In the side drive of a robot vacuum's roller, one piece takes power from the motor's pinion and passes it to a toothed belt. It turns on a fixed steel pin. Heights in mm from the lower boss.

- Pin 3 in diameter, its bore filled with grease at assembly; upper boss at 12.8.
- Pinion: nylon, 12 teeth, module 0.6, 20 degrees, shift +0.25, 16.8 away, at heights 0 to 5.2. Ratio 12:44.
- Belt: 2 mm pitch, round tooth, 6 wide, at heights 6.2 to 12.2. It drives a 28-tooth pulley and needs 16 teeth here. It must not wander down into the gears.
- Speed 2,190 rpm.
- Peak torque 0.063 N m, when hair jams the roller.
- Yearly need: 60,000.

Gear and pulley are one acetal moulding, so no joint has to carry the torque. The teeth have it easy: 0.063 / 0.0132 = 4.8 N. The belt pulls harder, 0.063 / 0.0051 = 12 N, and that decides the bore.

A bore 12.6 long needs draft, but a tapered bearing would let the gear tilt. So the bore is straight at 3.1 for the 6 mm under the belt, where the pull acts, and opens by 1 degree toward the wheel. At 0.34 m/s on the pin I count on the grease.

The 44-tooth wheel is 4.8 wide and cored to a 2 mm web, with a rim of 1.7 under the teeth, so it shrinks evenly. Between wheel and belt teeth stands a collar of 11.6, wider than the belt's back at 10.9, which keeps the belt off the gears. The overall length leaves 0.2 of end play. The gate is on the rim's face, clear of everything that runs.

The model, in build123d:

```python
"""Idler gear."""

import math
from build123d import *

SIDES = (1, -1)  # left, right


def polar(radius, degrees, about=(0, 0)):
    return about[0] + radius * math.cos(math.radians(degrees)), about[1] + radius * math.sin(math.radians(degrees))


THIN = 2
DRAFT = 1
PRESSURE_ANGLE, SHIFT, ADDENDUM, BACKLASH = 20, 0.25, 0.92, 0.08
GEAR_Z = 2.5  # the first plane of gears above a case's outside
GEAR_RIM = 1.7  # under the teeth of a cored wheel
GEAR_W = 4.8
ROLLER_MODULE = 0.6
ROLLER_TEETH = 44
BELT_PITCH = 2
PULLEY_TEETH = (28, 16)
DRIVE_H = 15.6
ADD = Mode.ADD
CUT = Mode.SUBTRACT


def level(z):
    return Plane.XY.offset(z)


def drafted(amount, angle=DRAFT, mode=ADD, sketch=None, at=None, mirrored=False, end=0):
    """Extrudes a level sketch with draft: it narrows on its way (and widens, if the angle is negative). end: the radius round its far face."""
    solids = []
    for solid in extrude(sketch, amount, dir=(0, 0, 1), mode=Mode.PRIVATE).solids():
        if angle:
            start = solid.faces().sort_by(Axis.Z)[0 if amount > 0 else -1].center()
            walls = [face for face in solid.faces() if abs(face.normal_at().Z) < 0.5]
            solid = solid.draft(walls, Plane(start, z_dir=(0, 0, amount)), angle)
        if end:
            solid = solid.fillet(end, solid.faces().sort_by(Axis.Z)[-1 if amount > 0 else 0].edges())
        solids += [solid.moved(place) for place in at or [Location()]]
    add(solids + [solid.mirror(Plane.YZ) for solid in solids if mirrored], mode=mode)


def outline(points):
    """A polygon as a level face; a third number rounds that corner."""
    face = Face(Wire.make_polygon([p[:2] for p in points]))
    for x, y, radius in (p for p in points if len(p) == 3):
        face = face.fillet_2d(radius, [face.vertices().sort_by_distance((x, y, 0))[0]])
    return face if face.normal_at().Z > 0 else -face


def posts(spots, d, z0, z1, angle=DRAFT, mode=ADD, end=0):
    """Round posts of diameter d at z0."""
    drafted(z1 - z0, angle, mode, Face(Wire.make_circle(d / 2, level(z0))), at=[Pos(*s) for s in spots], end=end)


def seats(spots, d, mouth, floor, land=2.2, angle=DRAFT):
    """Bores that are straight for a land at their floor, then drafted, with a lead-in at their mouth."""
    way = math.copysign(1, mouth - floor)
    r = d / 2 + (abs(mouth - floor) - land) * math.tan(math.radians(angle))
    turned([(0, floor), (d / 2, floor), (d / 2, floor + way * land), (r, mouth - way * 0.3), (r + 0.3, mouth), (0, mouth)], CUT, [Pos(*s) for s in spots])


def turned(profile, mode=ADD, at=None, arc=360):
    """Revolves a profile of (radius, height) about z; a part of a turn is centred on the front."""
    solid = revolve(Plane.XZ * outline(profile), Axis.Z, arc, mode=Mode.PRIVATE).solid()
    solid = solid.rotate(Axis.Z, -90 - arc / 2 if arc < 360 else 0)
    add([solid.moved(place) for place in at or [Location()]], mode=mode)


def gear_teeth(count, module, z0, z1):
    """Involute spur teeth, one of them on +x; pinions are shifted out and wheels in. Gives the root radius."""
    shift, pressure = SHIFT if count < 17 else -SHIFT, math.radians(PRESSURE_ANGLE)
    pitch = module * count / 2
    base, root, tip = pitch * math.cos(pressure), pitch - module * (1.25 - shift), pitch + module * (ADDENDUM + shift)
    start = base if base > root + 0.1 else root

    def half(r):
        roll = math.acos(base / max(r, base))
        thick = (math.pi / 2 + 2 * shift * math.tan(pressure)) / count - BACKLASH / 4 / pitch
        return math.degrees(thick + math.tan(pressure) - pressure - math.tan(roll) + roll)

    edges, step = [], 360 / count
    for a in (k * step for k in range(count)):
        for s in SIDES:
            edges.append(Edge.make_three_point_arc(*(polar(r, a + s * half(r)) for r in (start, 0.6 * start + 0.4 * tip, tip))))
            if start > root:
                edges.append(Edge.make_line(polar(root, a + s * half(start)), polar(start, a + s * half(start))))
        edges.append(Edge.make_line(polar(tip, a - half(tip)), polar(tip, a + half(tip))))
        edges.append(Edge.make_line(polar(root, a + half(start)), polar(root, a + step - half(start))))
    drafted(z1 - z0, 0, sketch=Face(Wire(edges)).moved(Pos(0, 0, z0)))
    return root


def cored_wheel(count, module, width, hub_r):
    """A gear's wheel from z = 0, cored from below between hub and rim."""
    root = gear_teeth(count, module, 0, width)
    turned([(hub_r, 0), (root - GEAR_RIM, 0), (root - GEAR_RIM, width - THIN), (hub_r, width - THIN)], CUT)


def pulley_r(count):
    return count * BELT_PITCH / (2 * math.pi)


def pulley_teeth(count, z0, z1):
    """Teeth for a 2 mm round-tooth belt, with a groove on +x."""
    tip = pulley_r(count) - 0.254
    with BuildSketch(level(z0)) as teeth:
        Circle(tip)
        with PolarLocations(tip - 0.14, count):
            Circle(0.7, mode=CUT)
    drafted(z1 - z0, 0, sketch=teeth.sketch)


with BuildPart() as gear:
    cored_wheel(ROLLER_TEETH, ROLLER_MODULE, GEAR_W, 3.4)
    posts([(0, 0)], 11.6, GEAR_W, GEAR_W + 1, 0)
    pulley_teeth(PULLEY_TEETH[1], GEAR_W + 1, DRIVE_H - 0.5 - GEAR_Z)
    seats([(0, 0)], 3.1, 0, DRIVE_H - 0.5 - GEAR_Z, 6)

result = gear.part
```
